Needed: the sliding band of a piston seal for a 54 mm anodised bore, 20,000 a year. It must seal 8.4 bar from either side, and it also guides the piston's head, at about 65 mm/s.

The piston has a seat 51.5 mm across and 7.1 wide. In the middle of the seat a 2 mm O-ring lies in a groove 48.3 across, so it stands 52.3 across before the band goes on; it wants 15 to 25% squeeze. The land on the crown side is 52.4 mm across, the other 53.4. The band is pushed on from the crown, over the land and the greased O-ring, and must not creep back. Service is -20 to +80 °C.

Filled PTFE slides with little drag and stretches enough to pass the 52.4 mm land, 1.6% over the band's 51.6 mm bore. I turn it from tube and part it off.

It is 54 mm outside, 1.2 thick and 7 wide, with 0.1 mm of play in its seat. The O-ring beneath is left 1.65 mm of room, a squeeze of 17%, and presses the band against the cylinder.

A square edge would shave the O-ring on the way in. The leading end therefore has a 20 degree lead-in, 1.2 mm long, whose mouth is about 52.5 mm, wider than both the O-ring and the land. Its edges are rounded, R0.2 at the mouth and R1 at the throat.

The trailing end stays square, because it has to catch behind the land. The band fits one way round only, and the fitter must know it.

CAD program (CadQuery, mm):

```python
"""Slide seal. The end with the lead-in goes first over the O-ring; the square end catches behind the piston's land."""

from math import radians, tan
import cadquery as cq

BORE_D = 54
BAND_W = 7
BAND_T = 1.2
BAND_LEAD_L, BAND_LEAD_ANGLE = 1.2, 20  # lead-in for the O-ring, ISO 3601-2; its mouth is wider than ring and land
BAND_MOUTH_R, BAND_THROAT_R = 0.2, 1  # on the lead-in's two edges
BAND_BORE = BORE_D - 2 * BAND_T


def slope(angle):
    return tan(radians(angle))


bore, mouth = BAND_BORE / 2, BAND_BORE / 2 + BAND_LEAD_L * slope(BAND_LEAD_ANGLE)

result = (
    cq.Workplane("XZ")
    .polyline([(bore, 0), (BORE_D / 2, 0), (BORE_D / 2, BAND_W), (mouth, BAND_W), (bore, BAND_W - BAND_LEAD_L)])
    .close()
    .revolve(360, (0, 0, 0), (0, 1, 0))
    .faces("%CONE")
    .edges(">Z")
    .fillet(BAND_MOUTH_R)
    .faces("%CONE")
    .edges("<Z")
    .fillet(BAND_THROAT_R)
)
```
